- Carries disinfectant fog upward inside a robot's column, from the atomiser's lid to the cap, at almost no pressure.
- Datum: the top of the lid's outlet, which is a spigot of 50 mm outside diameter.
- A rubber sleeve for 50 mm pipe joins the two there and grips 20 mm of each.
- At 291 to 293.5 a rubber grommet with a 50 mm bore steadies it in a steel plate.
- At its upper end, 435 above the datum, it enters a PVC push-fit socket, 25 deep, which is cemented on.
- Fog condenses on the wall, and the drops must run back.
- One in each robot, 1,000 a year.

With three neighbours made for 50 mm pipe, a moulding of its own would only add a tool. I saw standard PVC pipe, 50 outside with a 2 mm wall, to 435 mm. PVC takes solvent cement, which the socket asks for, and doesn't corrode in the wet fog as plain steel would.

The bore is 46 mm, straight and smooth from end to end, so condensate runs back down to the atomiser and has no ledge to stand on. The pipe carries little beyond its own weight and the socket's, and the grommet keeps it upright. It needs no holes, threads or paint: two square cuts finish it.

The part in CadQuery (millimetres):

```python
"""Riser."""

import cadquery as cq

RISER_D = 50
RISER_WALL = 2
RISER_TOP = 1165
RISER_Z = 730

inner = RISER_D / 2 - RISER_WALL
outer = RISER_D / 2

result = cq.Workplane("XY").circle(outer).circle(inner).extrude(RISER_TOP - RISER_Z)
```
